When the capsule is squeezed, a soft drug cone runs into this part and collapses against it. The part also closes the rear head and places a small magnet and a Hall sensor on the axis. Datum: the rear head's end face; "ahead" is towards the cone.

- Rear head: 9.6 mm outside, bore 8.4 mm; something must centre the part in it.
- Cone: tip 4.2 mm across, 5.4 mm ahead when relaxed, widening to 9.3 mm in 4.4 mm. It moves 6 mm towards you and should touch after 4 mm. Its wall is 0.6 mm.
- A firm ring inside the cone, 6.6 mm across at its end, ends 2.1 mm ahead at full stroke. Outlet holes begin 2.7 mm ahead then, and must stay open.
- Magnet: 3.18 mm across, 0.8 mm thick, front face 0.4 mm ahead.
- Hall sensor: 4.1 × 3 mm, the two 3 mm edges of its front bevelled by 0.6 mm; it lies against the magnet's back, and a board carries it.

The press is up to about 1.2 N, in stomach fluid. The outside must be soft. Fifty a year.

The cone's travel fixes the floor. Contact after 4 mm puts it 1.4 mm ahead of the datum, and at full stroke 0.7 mm is left before the firm ring, enough for the 0.6 mm wall.

The bell is 1 mm deep, with a flat floor 6.4 mm across and a quarter-round side that opens to 8.4 mm. Its rim lies 2.4 mm ahead, so it stops 0.3 mm short of the outlet holes.

Behind the floor, 1 mm of material backs the press and covers the magnet. The magnet has a round seat of 3.23 mm. The sensor's seat, 4.2 × 3.1 mm, takes only its first 0.4 mm. The bevels leave it 0.25 mm either way across its width there, and it has 0.05 mm the other way; that keeps it near the axis while the potting sets.

A spigot, 8.35 mm across and 0.8 mm long, centres the part in the head's bore, with a 0.2 mm chamfer to start it. I mould it in TPU of 65 Shore A, parted at the spigot's shoulder: one half forms the bell, the other both seats, and neither needs a slide.

The part in build123d (millimetres):

```python
"""Cup. The bell in which the cone seats. Its spigot shuts the rear head, and has the seats of bias magnet and Hall sensor.
z runs from the bell's rim back into the head, whose end face lies at z = 2.4."""

from build123d import *

SKIN = 0.6  # wall of the soft heads and the drug chamber
LEAD_IN = 0.2  # chamfer on the spigot's end
BOND = 0.05  # play of a bonded seat, on the diameter
PLAY = 0.1  # play of the sensor's seat, on its length and width
BIAS_D, BIAS_THICK = 3.18, 0.8
REAR_D = 9.6
REAR_BORE_D = REAR_D - 2 * SKIN
CUP_LENGTH, CUP_DEPTH, CUP_FLOOR_D = 2.4, 1, 6.4
CUP_FLOOR_THICK = 1
SPIGOT_LENGTH = 0.8
HALL_WIDTH = 4.1
HALL_HEIGHT = 3
HALL_THICK = 1.5
BIAS_Z = CUP_DEPTH + CUP_FLOOR_THICK  # the bias magnet lies on the sensor; it is reversed to a larger magnet deeper in the rear head, and outweighs that one's field there
HALL_Z = BIAS_Z + BIAS_THICK
STANDING = (Align.CENTER, Align.CENTER, Align.MIN)

with BuildPart() as cup:
    Cylinder(REAR_D / 2, CUP_LENGTH, align=STANDING)
    Cylinder((REAR_BORE_D - BOND) / 2, CUP_LENGTH + SPIGOT_LENGTH, align=STANDING)
    chamfer(cup.edges().sort_by(Axis.Z)[-1], LEAD_IN)
    with BuildSketch(Plane.XZ):
        with BuildLine():
            floor = Polyline((REAR_D / 2 - SKIN, 0), (0, 0), (0, CUP_DEPTH), (CUP_FLOOR_D / 2, CUP_DEPTH))
            TangentArc(floor @ 1, floor @ 0, tangent=(1, 0))
        make_face()
    revolve(axis=Axis.Z, mode=Mode.SUBTRACT)
    with Locations((0, 0, BIAS_Z)):
        Cylinder((BIAS_D + BOND) / 2, HALL_THICK, align=STANDING, mode=Mode.SUBTRACT)
    with Locations((0, 0, HALL_Z)):
        Box(HALL_WIDTH + PLAY, HALL_HEIGHT + PLAY, HALL_THICK, align=STANDING, mode=Mode.SUBTRACT)

result = cup.part
```
